A cassette set on a table must press something that breaks a light beam, but only in the last millimetre before it is fully down. Design that plunger. z = 0 is the table's top.

- Table: aluminium, 8 mm thick, with a 15 mm bore.
- Housing below it, also aluminium: a pocket 19 mm in diameter from z = -8 to -24, then a floor with a 4 mm hole down to -31.
- Beam: crosses the axis at z = -34.5.
- Return spring: 10 mm outside, 9.2 mm inside, standing on the pocket's floor, 14 mm long at rest. It pushes with 0.25 to 0.65 N.
- Cassette: a flat bar 5 mm wide comes down across the axis and stops at z = 0.

The plunger may stand up to 10 mm proud. It must stay captive, run without grease in cleanroom air, and not mark the cassette.

Acetal runs dry in aluminium and is gentle on the cassette. The shape is round throughout, so it is turned: dome and collar first, then the stem.

The head is 14.8 mm in diameter, 0.2 mm under its bore, and stands 7.5 mm proud with a 4 mm rounded edge. An 18 mm collar under the table keeps it captive and takes the spring. Below it, an 8 mm pilot keeps the spring central.

The stem's length sets the switching point. At rest its tip is at z = -28, so it reaches the beam after 6.5 mm. The cassette presses it 7.5 mm, and one that sits more than 1 mm high reads as absent.

The pilot meets the pocket's floor after 8 mm, 0.5 mm beyond flush, so the button never holds the cassette up.

CAD program (OpenSCAD, mm):

```openscad
// Button. The cassette's bar presses it flush with the table; in the last millimetre its stem breaks the light beam.
// Here z = 0 is the table's underside, 8 mm below the brief's z = 0.

$fn = 96;

platform_t = 8;
button_d = 15;
button_proud = 7.5;
button_r = 4;
button_play = 0.2;
button_travel = 8;
button_trip = 6.5;
collar_d = 18;
collar_t = 2;
spring_pilot_d = 8;
stem_d = 4;
holder_h = 23;
holder_pocket = 16;
sensor_t = 7;
stem_l = holder_h + sensor_t / 2 - button_trip;

// Half profile of a rod, from z0 to z1.
module rod(diameter, z0, z1) {
    translate([0, z0])
        square([diameter / 2, z1 - z0]);
}

// Half profile of a rod that stands on z = 0, its top edge rounded by r.
module rounded_rod(diameter, h, r) {
    steps = $fn / 4;
    polygon(concat(
        [[0, 0], [diameter / 2, 0]],
        [for (i = [0 : steps])
            let (a = 90 * i / steps)
            [diameter / 2 - r + r * cos(a), h - r + r * sin(a)]],
        [[0, h]]
    ));
}

rotate_extrude()
    union() {
        rounded_rod(button_d - button_play, platform_t + button_proud, button_r);
        rod(collar_d, -collar_t, 0);
        rod(spring_pilot_d, button_travel - holder_pocket, -collar_t);
        rod(stem_d - button_play, -stem_l, button_travel - holder_pocket);
    }
```
